In a cleaning robot that travels by van, a 9 kg battery must not slide forward or back under shocks of 2 g, and one of these parts holds it near its left end and one near its right. Take the battery's middle and the top of the steel base plate as datum: the battery is 108 mm long in the direction of travel and 250 across, stands on pads 2.8 mm above the plate, and a hold-down strap 36 mm wide has its foot beyond each end, with two M4 screws into the plate at 141 mm across and 9 mm to either side. The tip of another screw may come up flush with the plate at 113 mm across, 32 mm ahead of the middle. The place is dry but humid; 3,000 pieces a year.

Each cradle takes half of 9 × 9.81 × 2 = 177 N, so 88 N. A strip across the battery's underside with both ends turned up does it, in 2 mm DC01, laser-cut, bent and zinc-plated.

The strip is 22 mm wide and its ends rise 25 mm, with 0.5 mm of play to the battery above the bends. The bends have an inner radius of 1 mm and reach 3 mm above the plate, so a square bottom edge on the battery, 2.8 mm up, has nearly the full 0.5 mm. At an inner radius of 2 mm it would have only 0.1 mm, which the tolerance of bending can use up. With the load at the middle of the contact, 12 mm above the strip, bending stress is 88 × 12 / (22 × 2²/6) = 72 MPa, about half the steel's lowest yield of 140. At 2 mm the strip also fits under the battery, which stands 2.8 mm up.

An ear runs outward beneath the strap's foot, so the strap's two screws hold both pieces and no others are needed. A 6 mm hole clears the stray screw tip. There is one on each side of the middle, so the same piece, turned round, serves the other end.

CAD program (build123d, mm):

```python
"""Battery cradle. Its upturned ends stop the battery fore and aft; its ear lies under the strap's foot. x and y run from the battery's middle; the base plate's top is z = 126."""

import math
from build123d import *

def corners_of(u0, u1, v0, v1, r):
    return [(u0, v0, r), (u1, v0, r), (u1, v1, r), (u0, v1, r)]


BASE_Z, BASE_T = 121, 5
BASE_TOP = BASE_Z + BASE_T
SHELF_T = 2
BATTERY = (-224, -116, 125, 150)
STRAP_W = 36
STRAP_Y = 141
STRAP_PITCH = 18
BATTERY_X, CRADLE_Y, CRADLE_H = sum(BATTERY[:2]) / 2, (103, 125), 25
BEND_R = 1  # inner radius; it keeps the bends clear of the battery's square bottom edge
SIDE_X = -202
SIDE_Y = 144
CUP_EARS = 31
SUB = Mode.SUBTRACT


def rod(d, start, end, end_d=None):
    """A cylinder or cone between two points."""
    way = Vector(end) - Vector(start)
    if end_d is None:
        return Solid.make_cylinder(d / 2, way.length, Plane(start, z_dir=way))
    return Solid.make_cone(d / 2, end_d / 2, way.length, Plane(start, z_dir=way))


def rounded(corners, plane=Plane.XY):
    """A closed outline through corners (u, v) or (u, v, radius)."""
    stops = []
    for before, here, after in zip(corners[-1:] + corners, corners, corners[1:] + corners[:1]):
        p, r = Vector(*here[:2]), here[2] if len(here) > 2 else 0
        a, b = (Vector(*before[:2]) - p).normalized(), (Vector(*after[:2]) - p).normalized()
        half = math.acos(max(-1, min(1, a.dot(b)))) / 2
        reach = r / math.tan(half)
        stops.append((p + a * reach, p + (a + b).normalized() * (r / math.sin(half) - r), p + b * reach) if r else (p,))
    edges = []
    for stop, following in zip(stops, stops[1:] + stops[:1]):
        if len(stop) == 3:
            edges.append(Edge.make_three_point_arc(*stop))
        if (following[0] - stop[-1]).length > 1e-6:
            edges.append(Edge.make_line(stop[-1], following[0]))
    return plane * Wire(edges)


def oblong(u0, u1, v0, v1, r=0, plane=Plane.XY):
    return rounded(corners_of(u0, u1, v0, v1, r), plane)


def prism(wire, way):
    return Solid.extrude(Face(wire), Vector(way))


def bent(path, t, r, plane, start, end):
    """Sheet of thickness t along a centre line (u, v), bent at an inner radius of r, from start to end along the plane's normal."""
    left, right = [], []
    for k, here in enumerate(path):
        p = Vector(*here)
        a = (p - Vector(*path[k - 1])).normalized() if k else None
        b = (Vector(*path[k + 1]) - p).normalized() if k < len(path) - 1 else a
        a = b if a is None else a
        shift, turn = Vector(-a.Y - b.Y, a.X + b.X) * (t / 2 / (1 + a.dot(b))), round(a.cross(b).Z, 6)
        for side, way in ((left, 1), (right, -1)):
            q = p + shift * way
            side.append((q.X, q.Y, (r if turn * way > 0 else r + t) if turn else 0))
    return prism(rounded(left + right[::-1], plane.offset(start)), plane.z_dir * (end - start))


def drilled(d, places, start, end, plane=Plane.XY):
    """Holes at places (u, v), from start to end along the plane's normal."""
    return [rod(d, plane.from_local_coords((u, v, start)), plane.from_local_coords((u, v, end))) for u, v in places]


CUP_SCREWS = [(SIDE_X, SIDE_Y - CUP_EARS), (SIDE_X, SIDE_Y + CUP_EARS)]

t = SHELF_T
x, z = BATTERY[1] - BATTERY_X + 0.5 + t / 2, BASE_TOP + t / 2
with BuildPart() as cradle:
    with BuildSketch(Plane.XY.offset(BASE_TOP)):
        add(Face(oblong(-STRAP_W / 2, STRAP_W / 2, CRADLE_Y[0] + 5, STRAP_Y + 9, 4)))
        with Locations((-STRAP_PITCH / 2, STRAP_Y), (STRAP_PITCH / 2, STRAP_Y)):
            Circle(2.25, mode=SUB)
    extrude(amount=t)
    add(bent([(-x, BASE_TOP + CRADLE_H), (-x, z), (x, z), (x, BASE_TOP + CRADLE_H)], t, BEND_R, Plane.XZ, -CRADLE_Y[1], -CRADLE_Y[0]))
    add(drilled(6, [(way * (SIDE_X - BATTERY_X), CUP_SCREWS[0][1]) for way in (-1, 1)], BASE_TOP, BASE_TOP + t), mode=SUB)  # one clears the stray screw tip, the other does so when the piece is turned round

result = cradle.part
```
